- Sits between a servo and the first bearing of a worm shaft. It holds the seal that keeps the gearbox's oil out of the servo, and passes on the bearings' preload.
- Datum: the servo's flange face, on the shaft's axis.
- Servo: a flat spigot, 70 in diameter, ends at 3.
- Housing: bore 55 from 5 inward.
- Bearing: 30 x 55 x 13, starting at 14. Only its outer ring may be touched; the inner ring is 38 across.
- Shaft: 30 in diameter. Seal: 30 x 42 x 7, from 4 to 11.
- The distance from spigot to bearing varies a little from box to box, yet the preload must come to 200 N.
- Axial load: that preload and up to 310 N of worm thrust, from 7 N m on a worm wheel of 22.5 radius.
- Two feed drives per machine, so 120 a year.

One ring does two jobs here: it seats the seal, and it is the spacer that sets the preload.

- **Length:** nominally 11 mm, from the servo's spigot at 3 to the bearing at 14. The face toward the servo is ground to the length measured in each box. A ring of fixed length would leave the bearings loose in one box and overloaded in the next. So the ring is turned to 11.3 mm, with 0.3 mm of stock on the side toward the servo, and serves boxes that measure up to 11.3 mm. One turned to 11 mm is too short for every box that measures more, and the bearings there stay loose.
- **Outside:** 55.03 mm, a light press fit in the 55 mm bore, so oil doesn't creep round it.
- **Inside:** a 42 mm seat takes the seal, which rests against a 2 mm shoulder with a 34 mm bore. This clears the shaft by 2 mm all round.
- **Bearing side:** the last 1 mm is opened to 46 mm, so the ring presses only on the bearing's outer ring. At 510 N this land of about 630 mm² sees 0.8 MPa.
- **Making:** turned from C45, with the outside and the seal's seat cut in one chucking, so the seal runs true to the shaft.

The model, in CadQuery:

```python
"""Seal holder."""

import cadquery as cq

WORM_BEARING = (30, 55, 13)
WORM_SEAL = (30, 42, 7)
WORM_Z = (4, 14, 165)
SERVO_SPIGOT = 3
GRINDING_STOCK = 0.3  # on the face toward the servo, which is ground to fit each box


def make_seal_holder(edge=0.5):
    """Pressed in against the outer ring of the worm's bearing; the servo's spigot backs it."""
    start, end, _ = WORM_Z
    face = SERVO_SPIGOT - GRINDING_STOCK  # as turned
    body = (
        cq.Workplane("XY", origin=(0, 0, face))
        .circle((WORM_BEARING[1] + 0.03) / 2)
        .extrude(end - face)
        .edges("%CIRCLE")
        .chamfer(edge)
    )
    # the seal's seat, with its mouth broken deep enough to outlast the grinding
    body = (
        body.faces("<Z")
        .workplane()
        .hole(WORM_SEAL[1], start + WORM_SEAL[2] - face)
        .faces("<Z")
        .edges(cq.selectors.RadiusNthSelector(0))
        .chamfer(edge + GRINDING_STOCK)
    )
    # the way through, with a recess towards the bearing
    return body.faces(">Z").workplane().cboreHole(WORM_SEAL[0] + 4, 46, 1)


result = make_seal_holder()
```
